A wiring enclosure on the back of a gantry robot's beam has a floor and two end walls. This part closes what is left open. Heights are from the beam's surface.

- Floor: 200 x 76 mm, 1.2 mm thick. End walls: at the short ends, 40 mm high.
- Two posts end at height 41.2, with M4 threads on top. They are 144 mm apart along the enclosure, 18 and 2 mm to one side of its middle line.
- It must seat on the posts without rocking on anything else, and lift off for access to the plugs.
- An energy chain passes at height 50; screw heads count.
- No 12.5 mm probe may enter.
- It needs an M4 earth stud of its own.
- 120 a year.

Top and long sides are open, so the lid is a U that drops over the base crosswise. I cut it from 1.21 mm DC01 by laser, bend it twice and paint it.

It rests on the posts at 41.2 mm, which puts its top at 42.4 mm. With 2.2 mm button heads it reaches 44.6 mm and clears the chain by more than 5 mm.

The sides are 40.7 mm deep and stop 0.5 mm above the floor sheet, so only the posts carry the lid. Inside it is 76.6 mm wide, 0.3 mm more than the floor on each side, which leaves room for paint and no way in for a probe.

Paint insulates, and the screws can't be trusted to earth the lid, so a 4 mm hole takes its own stud. Two 4.5 mm holes match the posts.

CAD program (FreeCAD, mm):

```python
"""Junction lid. Top and sides of a wiring box"""

import FreeCAD as App
import Part
from FreeCAD import Vector

CLEAR = {3: 3.4, 4: 4.5, 5: 5.5, 6: 6.6, 8: 9, 20: 20.3, 25: 25.3}  # ISO 273 medium; close for the conduit threads
THIN = 1.21
STANDOFF = 40
JUNCTION = (200, 76)
JUNCTION_POSTS = ((-72, 18), (72, 2))
JUNCTION_LID_EARTH = (-50, 14)
UP = Vector(0, 0, 1)


def drilled(shape, points, way, d, depth):
    """Holes in the face that looks toward way."""
    return shape.cut([Part.makeCylinder(d / 2, depth, Vector(*p), -way) for p in points])


def rounded_block(length, width, height, top, radius):
    """Block centred on the X axis, its upper face at top, with its two long upper edges rounded."""
    block = Part.makeBox(length, width, height, Vector(-length / 2, -width / 2, top - height))
    edges = [
        e for e in block.Edges
        if abs(e.CenterOfMass.x) < 1e-6 and abs(e.CenterOfMass.z - top) < 1e-6
    ]
    return block.makeFillet(radius, edges)


def channel(length, span, leg, top):
    """Thin sheet bent to a U: its back's outside lies at top, span wide, and the legs hang down from it."""
    outside = rounded_block(length, span, leg, top, 2 * THIN)
    inside = rounded_block(length, span - 2 * THIN, leg - THIN, top - THIN, THIN)
    return outside.cut(inside)


def lid_size(size):
    """Outside width and depth of a box's lid."""
    return size[1] + 2 * (THIN + 0.3), STANDOFF + THIN - 0.5


size = JUNCTION
posts = JUNCTION_POSTS
earth = JUNCTION_LID_EARTH

span, leg = lid_size(size)
top = STANDOFF + 2 * THIN
lid = channel(size[0], span, leg, top)
lid = drilled(lid, [(*p, top) for p in posts], UP, CLEAR[4], THIN)
lid = drilled(lid, [(*earth, top)], UP, 4, THIN)

result = lid
Part.show(result)
```
